- Holds up to 122 m of tape, 9.5 mm wide and 0.04 mm thick. Two reels share an axle at 20 mm pitch; one design serves both, the upper one turned over.
- Datum: the closed face, z toward the open face.
- Two 688 bearings, 16 mm across and 10 mm high together, enter from the closed face.
- Three spring units stand on the lower reel, on M3 screws at radius 32 mm, 120° apart. They reach into the upper reel to z = 4.65 mm, and their coils sweep radii 19 to 45 mm.
- Their bands wind on a 28 mm hub and end in 2.9 mm eyes at radius 13 mm, bearings 103°, 223° and 343°.
- Tape tension: up to 1.7 N.
- 12 a year.

The bearing seat and tape bed must run true to each other, so the reel is turned from 6061-T6, then pocketed and drilled on the mill and black anodised.

The bed is 10 mm wide between 1.5 mm cheeks, which makes the reel 13 mm wide. On a 50 mm radius core the full tape reaches 63.7 mm, inside the 68 mm cheeks.

A pocket from radius 14 to 46 mm gives the springs their room. It leaves a 4 mm web, 0.65 mm short of their screw heads. Windows in the web leave three 14 mm spokes, which carry the M3 threads. Three 3 mm holes at the hub's edge take the bands' eyes.

The bearing seat is 16.03 mm, with room for retaining compound. A 14 mm lip stops the second bearing.

The model, in CadQuery:

```python
"""Reel."""

from math import acos, cos, degrees, radians, sin
import cadquery as cq

REEL_R, REEL_CORE, REEL_RIM, REEL_HUB, REEL_W, REEL_WEB, REEL_CHEEK = 68, 50, 46, 14, 13, 4, 1.5
SPOKES = (0, 120, 240)
SPOKE_W = 14
SPRING_R = 32
SPRING_COIL = 25.5
SPRING_WRAP = -70
SPRING_EYE = 3


def polar(radius, bearing):
    return radius * cos(radians(bearing)), radius * sin(radians(bearing))


SEAT_D = 16
BEARING_W = 5


def circle_of(radius, bearings):
    return [polar(radius, a) for a in bearings]


def bearing_bore(top):
    """Down from the top: a lip, then the seat of two bearings with its lead-in."""
    lip, r = SEAT_D / 2 - 1, SEAT_D / 2 + 0.015  # with room for retaining compound
    return (lip, top), (lip, 2 * BEARING_W), (r, 2 * BEARING_W), (r, 0.3), (r + 0.3, 0)


SPRING_TURN = -degrees(acos((REEL_HUB + SPRING_COIL / 2) / SPRING_R))  # where the band, crossing over from its coil, meets the hub
HOOKS = [a + SPRING_TURN + SPRING_WRAP for a in SPOKES]


def cheeks(core, rim):
    """From the bottom up: the tape's bed between two cheeks."""
    low, high = REEL_CHEEK, REEL_W - REEL_CHEEK
    return [(rim, 0), (rim, low), (core, low), (core, high), (rim, high), (rim, REEL_W)]


def make_reel():
    reel = (
        cq.Workplane("XZ")
        .polyline([*cheeks(REEL_CORE, REEL_R), *bearing_bore(REEL_W)])
        .close()
        .revolve(360, (0, 0), (0, 1))
    )
    pocket = (
        cq.Workplane("XY", origin=(0, 0, REEL_WEB))
        .circle(REEL_RIM)
        .circle(REEL_HUB)
        .extrude(REEL_W)
    )
    windows = (
        cq.Sketch()
        .circle(REEL_RIM - 2)
        .circle(REEL_HUB + 5, mode="s")
        .parray(REEL_RIM / 2, 0, 360, len(SPOKES))
        .rect(REEL_RIM, SPOKE_W, mode="s")
        .reset()
        .vertices()
        .fillet(5.5)
        .reset()
    )
    pins = cq.Workplane("XY").pushPoints(circle_of(SPRING_R, SPOKES)).circle(3 / 2).extrude(REEL_W)
    # the springs' ends hook in here
    eyes = (
        cq.Workplane("XY")
        .pushPoints(circle_of(REEL_HUB - 1, [-a for a in HOOKS]))
        .circle(SPRING_EYE / 2)
        .extrude(REEL_W)
    )
    return (
        reel.cut(pocket)
        .cut(cq.Workplane("XY").placeSketch(windows).extrude(REEL_WEB))
        .cut(pins)
        .cut(eyes)
    )


result = make_reel()
```
